Needed: 200 a year of a side cover that closes a robot-side electrical housing and carries its two cable connectors. Datum: centre of the housing's side face, which is aluminium, 160 × 56.

- Housing threads: M4 at (±76, ±24), full to 7.3 mm; at least 6 mm engaged.
- Wire windows in the housing: x = 28 to 62 (motor) and x = -62 to -6 (encoder), both y = -22 to 10. The two looms stay screened from each other.
- Connectors at x = 42.5 and x = -36.5, y = 0: rear body 28.6 mm, solder cups ending up to 10.7 mm below the cover's outer face. Each has four M3 screws on a 29.4 square, 5 mm engaged.
- Joint to the housing sealed with 1.5 mm sponge, squeezed 25 to 40%, and electrically bonded.
- A cable may pull 100 N in any direction, 48 mm above the outer face.
- Coolant splash and spatter, -25 to 60 °C.

The cover must screen, bond and hold threads, so it is milled from 6061-T6 and anodised with bare seats and threads.

Thickness follows from two needs. Wires turn toward the connectors in hollows 10.5 mm deep. Above them a 9 mm roof takes M3 holes drilled 7.5 mm, leaving 1.5 mm, so the screws open no leak path. Total: 19.5 mm.

A 4 mm rib between the 72 × 44 hollows separates the looms. Ports of 29.5 mm clear the connector bodies.

Corner recesses leave lugs 10 mm thick, so an M4 × 16 screw engages 6 mm. The hollows' R12.5 corners keep about 3.3 mm of wall beside those recesses.

The sponge lies in a bed 1 mm deep, pressed from 1.5 mm by a third. Outside it a land of at least 1.5 mm seats metal to metal, which limits the squeeze. The screws stand on this land, outside the seal.

The part in CadQuery (millimetres):

```python
"""Master cover."""

import cadquery as cq
from math import copysign


def corners(length, width, x=0):
    return [(x + i * length / 2, j * width / 2) for i, j in ((1, 1), (-1, 1), (-1, -1), (1, -1))]


MASTER_THICK = 56
POWER_RECEPTACLE_X = 42.5
SIGNAL_RECEPTACLE_X = 36.5
M4_CLEAR = 4.5
M3_D, M3_CORE, M3_THREAD, M3_DRILLED = 3, 2.5, 6.7, 7.5
LENGTH = 160
DIVIDER = 4
EDGE = 0.5
NOTCH = 9
SPONGE_GAP = 1
COVER_THICK, COVER_BEVEL, COVER_INSET, COVER_LUG = 19.5, 1.5, 4, 10
COVER_WALL, HOLLOW_DEPTH, HOLLOW_CORNER, COVER_LAND = 6, 10.5, 12.5, 1.5
PORT = 29.5
FLANGE_PITCH = 29.4

cover_screws = corners(LENGTH - 2 * COVER_INSET, MASTER_THICK - 2 * COVER_INSET)
ports = [(POWER_RECEPTACLE_X, 0), (-SIGNAL_RECEPTACLE_X, 0)]
flange_screws = [point for x, _ in ports for point in corners(FLANGE_PITCH, FLANGE_PITCH, x)]


def pocket(x, y, length, width, corner, bottom, top):
    return (
        cq.Workplane("XY", origin=(x, y, bottom))
        .box(length, width, top - bottom, centered=(True, True, False))
        .edges("|Z")
        .fillet(corner)
    )


def notch(x, y):
    """Room round a corner screw, open to the long edge and to the end."""
    return pocket(
        x + copysign(NOTCH / 2, x), y + copysign(NOTCH / 2, y),
        2 * NOTCH, 2 * NOTCH, NOTCH / 2 - EDGE, COVER_LUG, COVER_THICK,
    )


def drill(body, places, d, depth=None):
    return body.faces(">Z").workplane(origin=(0, 0, 0)).pushPoints(places).hole(d, depth)


cover = (
    cq.Workplane("XY")
    .box(LENGTH, MASTER_THICK, COVER_THICK, centered=(True, True, False))
    .faces(">Z")
    .edges("|X")
    .chamfer(COVER_BEVEL)
)
for x, y in cover_screws:
    cover = cover.cut(notch(x, y))

gasket_bed = pocket(
    0, 0, LENGTH - 2 * COVER_LAND, MASTER_THICK - 2 * COVER_LAND,
    HOLLOW_CORNER + COVER_WALL - COVER_LAND, 0, SPONGE_GAP,
)
cover = cover.cut(gasket_bed)

hollow_length = (LENGTH - DIVIDER) / 2 - COVER_WALL
for end in (-1, 1):
    hollow = pocket(
        end * (DIVIDER + hollow_length) / 2, 0, hollow_length, MASTER_THICK - 2 * COVER_WALL,
        HOLLOW_CORNER, 0, HOLLOW_DEPTH,
    )
    cover = cover.cut(hollow)

cover = drill(cover, cover_screws, M4_CLEAR)
cover = drill(cover, ports, PORT)
cover = drill(cover, flange_screws, M3_CORE, M3_DRILLED)
cover = drill(cover, flange_screws, M3_D, M3_THREAD)

result = cover
```
